Until a motor is fitted to its robot, the hardened teeth of its pinion need protection from knocks in transport, and hands and packing need protection from the teeth. The pinion measures 20.0 mm over its tips and sticks out 23.5 mm from the end face of a 25 mm shaft; nothing stands in front of it or beside it. The protector must stay on when the motor is shaken or turned over, come off by hand without tools, and is thrown away; 2,000 a year are used.

A throwaway cover for a round, toothed end needs no mould of its own: it is a length of soft TPE tube, cut square with a knife.

The bore is 19.0 mm, 1.0 mm less than the tips. The tube stretches by 5 % as it is pushed on and grips all ten teeth over their whole length, with no clip or cap. That should be little enough to pull off by hand; the force is still to be tried.

The bore of extruded soft tube this size varies by about 0.5 mm either way. With a bore only 0.4 mm under the tips the grip would not be sure: a tube at the upper limit, 20.1 mm, would drop off the teeth. From 19.0 mm, the loosest tube comes out at 19.5 mm and still grips. The stretch is thus 3 to 8 %, and the pull is to be tried on the tightest, at 18.5 mm.

The length is 26 mm. With one end against the shaft's face, the other stands 2.5 mm past the teeth, so a motor that is set down on its nose end lands on rubber. The wall is 1.4 mm, for an outside diameter of 21.8 mm before the tube is stretched.

CAD program (FreeCAD, mm):

```python
"""Pinion guard."""

import FreeCAD as App
import Part
from FreeCAD import Vector

GUARD_D, GUARD_WALL, GUARD_L = 21.8, 1.4, 26  # a soft tube that is stretched over the whole length of the teeth

outer = Part.makeCylinder(GUARD_D / 2, GUARD_L)
inner = Part.makeCylinder(GUARD_D / 2 - GUARD_WALL, GUARD_L)

result = outer.cut(inner)
Part.show(result)
```
